Wanted: the rod of a 50 mm bore, 140 mm stroke cylinder that closes a log grapple. 500 a year.

From the shoulder against which the piston sits:
- towards the piston: its bore is 18 mm and 20 mm long, with an O-ring (17.5 x 2 mm) in a groove 5.3 to 8 mm from the shoulder; the ring stands 17.2 mm inside before it is squeezed. An M16 lock nut, 19.1 mm high, follows;
- towards the eye: a 25 mm guide and seal run on the rod; the eye's flat face is at 179 mm, with a locating hole 10 mm wide and 3 mm deep. The eye is welded on and must be as strong as the rod.

Push 39.3 kN, pull 29.5 kN. Pins are 412 mm apart at full stroke. The rod is wet and gritty outdoors.

Buckling is no worry: a plain 25 mm bar of normalised C45 (yield 305 MPa) over the full 412 mm is too stocky for Euler's formula, and by Johnson's it would stand about 125 kN, three times the push. The narrow end decides. The thread's relief is 13 mm, and 29,500 / 133 mm² = 222 MPa, which C45 takes. The nut must clamp harder than the pull, or the piston works on its shoulder, yet must not overstretch the relief: 110 N·m above the nut's own drag clamps with about 34 kN, or 259 MPa there. With the twist of tightening and the relief's share of the pull this comes to some 375 MPa, too much for normalised C45, so the bar must be quenched and tempered (yield 430 MPa). The 200 N·m usual for M16 would give some 470 MPa, past yield. The rod is turned from bar, ground and hard chromed against grit.

The piston's O-ring could be cut on its way in. The M16 thread passes inside the 17.2 mm ring with 0.6 mm to spare a side. A 15 degree cone then lifts the ring gently to the 17.96 mm seat, and its top edge is rounded. The shoulder that remains bears the push and the nut's clamp, at most (39,300 + 34,400) / 193 mm² = 382 MPa, still under the tempered bar's yield.

At the eye, a 9.9 mm pilot centres the rod. The end is bevelled 7 mm, almost down to the pilot, so the weld fills nearly the whole section and not just a ring round it. C45 hardens and cracks beside a cold weld, so the rod's end is preheated to about 250 °C and cools slowly afterwards.

The part in CadQuery (millimetres):

```python
"""Piston rod."""

import math
import cadquery as cq


def polar(r, angle, at=(0, 0)):
    return (at[0] + r * math.cos(math.radians(angle)), at[1] + r * math.sin(math.radians(angle)))


THREAD_LEAD = 1.5
RING_LEAD = 0.3
PIVOT_X = 150
LEVER_ARM, LEVER_LEAN = 75, 9
PIN_AT = polar(LEVER_ARM, 90 + LEVER_LEAN)
RELIEF_L = 4
RELIEF_R = 1
CENTRE_D = 4
EYE_FLAT = 21
CLOSED = 272
ROD_D = 24.93  # 25 f7 once it has its 0.02 of chrome
SPAN = 2 * (PIVOT_X + PIN_AT[0])
EXTENDED = SPAN - CLOSED
PILOT_D = 9.9
PILOT_L = 2.5
ROD_BEVEL = 7  # reaches the pilot, so that the eye's weld fills the rod's section
CAP_L = 13
CAP_SPIGOT_L = 7
PISTON_L = 31
STEM_D = 17.96
STEM_SEAT = 16
STEM_RELIEF = 13
STEM_L = 41.5
STEM_THREAD = 16
STEM_CONE_ANGLE, STEM_CONE_R = 15, 2  # the piston's O-ring clears the thread and rides up this lead-in to its seat, ISO 3601-2
STEM_CONE_TOP = (STEM_D - STEM_THREAD) / 2 / math.tan(math.radians(STEM_CONE_ANGLE)) - STEM_SEAT
BARREL_S = EYE_FLAT + CAP_L  # stations along the cylinder, from the barrel's pin
PISTON_S = BARREL_S + CAP_SPIGOT_L + EXTENDED
ROD_L = SPAN - EYE_FLAT - PISTON_S - PISTON_L


def turned(*points):
    """A turned piece, its half section through points (diameter, z)."""
    return cq.Workplane("XZ").polyline([(d / 2, z) for d, z in points]).close().revolve(360, (0, 0, 0), (0, 1, 0))


def relief(d, z0):
    """The section of a thread's relief of diameter d, with round corners."""
    return cq.Sketch().push([(d, z0 + RELIEF_L / 2)]).rect(d, RELIEF_L).reset().vertices().fillet(RELIEF_R)


def rims(part, *places):
    """The round edges about z at places (diameter, z)."""
    return part.edges("%CIRCLE").filter(
        lambda e: any(abs(2 * e.radius() - d) < 0.005 and (e.Center() - cq.Vector(0, 0, z)).Length < 0.005 for d, z in places)
    )


rod = turned(
    (0, -STEM_L),
    (STEM_THREAD, -STEM_L),
    (STEM_THREAD, -STEM_SEAT),
    (STEM_D, STEM_CONE_TOP),
    (STEM_D, 0),
    (ROD_D, 0),
    (ROD_D, ROD_L),
    (PILOT_D, ROD_L),
    (PILOT_D, ROD_L + PILOT_L),
    (0, ROD_L + PILOT_L),
)
rod = rims(rod, (STEM_D, STEM_CONE_TOP)).fillet(STEM_CONE_R)
rod = rims(rod, (STEM_THREAD, -STEM_L)).chamfer(THREAD_LEAD)
rod = rims(rod, (ROD_D, ROD_L)).chamfer(ROD_BEVEL)
rod = rims(rod, (ROD_D, 0), (PILOT_D, ROD_L + PILOT_L)).chamfer(RING_LEAD)
rod = rod.cut(
    cq.Workplane("XZ").placeSketch(relief(STEM_RELIEF, -STEM_SEAT - RELIEF_L)).revolve(360, (0, 0, 0), (0, 1, 0))
)
rod = rod.cut(turned((0, -STEM_L), (CENTRE_D, -STEM_L), (0, CENTRE_D / 2 * math.sqrt(3) - STEM_L)))

result = rod
```
